Design the inboard half of a folding drone arm, between the centre frame and the fold. Positions count outward from the tube's inboard end.
- A clamp with a 35.05 mm bore holds it from 5 to 49 mm. A 4 mm screw tip enters from above at 10 mm.
- A leg bracket, also bored 35.05 mm, is centred at 115.2 mm and fixed by one 3.2 mm rivet in the side.
- An aluminium hinge socket, bored 35.1 mm, covers the last 45 mm and ends at 269 mm. It is bonded, with a 3.2 mm rivet in each side at 237 mm.
- Three leads run inside, with two loose coils that need a 28 mm bore.
- Load: 117 N upward, 650 mm from the inboard end. Touchdown: 145 N up, 33 N m each of bending and twist at the bracket.
- Wet with spray. Price counts for more than stiffness.
- Yearly need: 1,600.

The bending is worst where the tube leaves its clamp: 117 N x 601 mm = 70 N m. A touchdown gives about 43 N m. The bores set the outside at 35 mm, so wall and material are free.

A 1.5 mm wall gives a section modulus of 1,268 mm³ and a stress of 55 MPa. Wound phenolic laminate is cheaper, but does not bear that safely: such tube breaks lengthwise at about 50 to 80 MPa dry and at less when wet, which leaves little or no margin at full thrust and none for repeated flights. At about 7 GPa, the bending of this tube alone would also lift the rotor some 35 mm and tilt it 4°, too limp for an arm that steers the aircraft. The tube is therefore carbon fibre in epoxy, 35 mm outside with that 1.5 mm wall, most fibres lengthwise and the rest across and aslant, for clamps and twist. That bears several hundred MPa and bends about a tenth as far. It costs more, but the brief puts price before stiffness, not before strength. Bare carbon corrodes aluminium where spray wets both, so the sawn ends and the holes are sealed with epoxy, wiped thin in the top hole so that the screw's tip still enters, and the rivets are set in it while it is wet. The bore is 32 mm, so the coils lie free.

The piece is sawn from stock tube to 269 mm, and all its holes are drilled in one jig, so that frame, leg and hinge line up. The rivet holes are 3.3 mm and sit in the sides, where upward bending stresses the wall least. The only hole in the top, 4.1 mm for the screw's tip, lies inside the clamp, inboard of the highest moment.

CAD program (OpenSCAD, mm):

```openscad
// Inner tube, of carbon fibre in epoxy. Its sawn ends and holes are sealed with epoxy.

$fn = 96;
eps = 0.01;

FOLD_R = 360;
TUBE_D = 35;
TUBE_WALL = 1.5;
TUBE_ROOT = 80;
RIVET_HOLE = 3.3;
RIVET_R = 19.1;
SEAT_R = 107;
SEAT_BOLT = [17, 22.5];
CLOCK_R = SEAT_R - SEAT_BOLT[0];  // a screw's tip stands in this hole of the tube, and sets its reach and its roll
CLOCK_HOLE = 4.1;
SOCKET_FLOOR = 11;
INNER_RIVET = 43;
LEG_AT = 138;
BRACKET_ROLL = 0;
BRACKET_R = LEG_AT * sqrt(2);

INNER_TUBE_L = FOLD_R - SOCKET_FLOOR - TUBE_ROOT;

// x, roll and diameter of each hole
INNER_HOLES = [
    [FOLD_R - INNER_RIVET - TUBE_ROOT, 0, RIVET_HOLE],
    [FOLD_R - INNER_RIVET - TUBE_ROOT, 180, RIVET_HOLE],
    [BRACKET_R - TUBE_ROOT, BRACKET_ROLL, RIVET_HOLE],
    [CLOCK_R - TUBE_ROOT, 90, CLOCK_HOLE],
];

// Places its children at a rivet's head on an arm, facing out: roll 0 is +y, 90 is up.
module rivet_at(x, roll) {
    translate([x, 0, 0])
        rotate([roll - 90, 0, 0])
            translate([0, 0, RIVET_R])
                children();
}

module tube(length, holes) {
    difference() {
        rotate([0, 90, 0])
            cylinder(d = TUBE_D, h = length);
        translate([-eps, 0, 0])
            rotate([0, 90, 0])
                cylinder(d = TUBE_D - 2 * TUBE_WALL, h = length + 2 * eps);
        for (hole = holes)
            rivet_at(hole[0], hole[1])
                translate([0, 0, -5])
                    cylinder(d = hole[2], h = 5);
    }
}

tube(INNER_TUBE_L, INNER_HOLES);
```
